The robot's radio antenna folds flat for transport and then lies out over the lid. It needs a stand on the hull's shoulder.

- The shoulder is flat, from the lid's edge at radius 240 to its own edge at radius 270. It offers two M4 threaded inserts at radius 255, 34 mm apart across the radius.
- The lid's top is 23 mm above the shoulder. The folded antenna, 21 mm thick at its end cap, must clear it by at least 15.
- The antenna weighs 45 g. Its foot has an M5 stud 9 long, and its folded axis is 13 mm above the face it stands on. From the foot's middle to its tip it measures 84 mm.

A snagged line can pull sideways on the antenna with 20 N. The stand must not disturb a signal at 868 MHz. It gets sun, spray and salt. Ten a year.

Metal next to the antenna would disturb it, so the stand is plastic. At ten a year I print it in PA12 powder, which joins post and foot in one piece without tools.

A height of 43 mm puts the folded antenna's axis 56 above the shoulder, so its underside clears the lid by 22. In use the antenna stands up, and its tip is then up to 84 above that axis, 140 above the shoulder. A 20 N pull there makes 2,800 N mm. The 18 mm post has a section modulus of 573 mm³ at its root, so it sees 5 MPa, and a 1.5 mm fillet eases the corner.

The foot is 22 x 48 x 5 mm. Along the radius it fits the shoulder with 4 mm to spare at the lid. Its narrow way is the weak one: 2,800 over 11 mm is about 255 N, shared by two M4 screws. A 6 mm hole, 12 deep, in the top takes an M5 insert for the antenna's stud.

The model, in CadQuery:

```python
"""Antenna mount; z = 0 is the shoulder, the origin lies midway between the two inserts, at radius 255, and x runs along the radius."""

import cadquery as cq

M4_CLEAR = 4.5
INSERT_M5 = (5, 9)
LID_INSERT_DEPTH = 12
MOUNT_H = 43
MOUNT_D = 18
MOUNT_FOOT, MOUNT_SCREW_Y = (22, 48, 5), 17


def both_sides(x, y):
    return [(x, -y), (x, y)]


foot = cq.Workplane("XY").box(*MOUNT_FOOT, centered=(True, True, False)).edges("|Z").fillet(6)
post = cq.Workplane("XY").circle(MOUNT_D / 2).extrude(MOUNT_H)

mount = foot.union(post).faces(">Z").edges().chamfer(2)
mount = mount.edges(cq.selectors.RadiusNthSelector(-1)).edges("<Z").fillet(1.5)
mount = (
    mount.faces(">Z")
    .workplane(origin=(0, 0, 0))
    .pushPoints(both_sides(0, MOUNT_SCREW_Y))
    .hole(M4_CLEAR)
)
mount = mount.faces(">Z").workplane(origin=(0, 0, 0)).hole(INSERT_M5[0] + 1, LID_INSERT_DEPTH)

result = mount
```
